A carriage slides 131 mm up and down a round rod at 600 mm/s, and this part must keep it from turning, without forcing it sideways if rod and frame are not quite parallel. It runs on a fixed blade of plain aluminium that points at the rod: 3 mm thick, standing 5 mm out of its web, with its tip 42.5 mm from the rod's axis. The carriage holds the part in a fork between two plates 56 mm apart, where part and fork walls together may take 8.7 mm along the blade and 9.5 mm across it. Someone changing the syringe may push with 20 N, 21 mm from the rod; it runs dry indoors, and 2,000 a year are needed.

The push gives 20 x 21 / 45 = 9 N on the blade. Spread over 56 mm of length and 4 mm of overlap, that is only 0.04 MPa, so a dry plastic slide will do. Under so light a load, acetal runs on plain aluminium without grease.

The section is the same all along, so it is extruded and sawn to 56 mm, the distance between the two plates that trap it. It needs no screws.

It is a U of 6.5 x 6 mm with 1.4 mm side walls and a 1.5 mm back. The slot is 3.2 mm wide, which leaves 0.1 mm on each side of the blade. It is 5 mm deep and covers 4 mm of the blade, so there is 1 mm free at the tip and 1 mm at the web. The carriage can therefore follow its rod while the blade only stops rotation.

A rib, 2 mm wide and 1 mm high, keys the shoe into the fork, so the blade cannot drag it out.

The model, in FreeCAD:

```python
"""Guide shoe, drawn where it sits in the product: z is up, the rod's axis stands at x = 113, y = 137, and the blade points along +x."""

import FreeCAD as App
import Part
from FreeCAD import Vector

FIN_X = (62.5, 65.5)
BLADE_Y, BLADE_TIP, SHOE_FLOAT, SHOE_PLAY, SHOE_WALL = (139.5, 142.5), 70.5, 1, 0.1, 1.5
LOWER_SHELF = (652, 655)
UPPER_SHELF = (711, 714)


def about(middle, size):
    return middle - size / 2, middle + size / 2


def inset(span, by):
    return span[0] + by, span[1] - by


def block(x, y):
    """A box between two pairs of coordinates, from shelf to shelf."""
    return Part.makeBox(x[1] - x[0], y[1] - y[0], UPPER_SHELF[0] - LOWER_SHELF[1],
                        Vector(x[0], y[0], LOWER_SHELF[1]))


SHOE_X, SHOE_Y = (FIN_X[1] + SHOE_FLOAT, BLADE_TIP + SHOE_FLOAT + SHOE_WALL), inset(BLADE_Y, -SHOE_WALL)


def shoe_body():
    """A rib keys the shoe into the carriage's fork."""
    body = block(SHOE_X, SHOE_Y)
    rib = block(about(BLADE_TIP, 2), (SHOE_Y[1], SHOE_Y[1] + 1))
    return body.fuse(rib)


slot = block((SHOE_X[0], BLADE_TIP + SHOE_FLOAT), inset(BLADE_Y, -SHOE_PLAY))
shoe = shoe_body().cut(slot).removeSplitter()

result = shoe
Part.show(result)
```
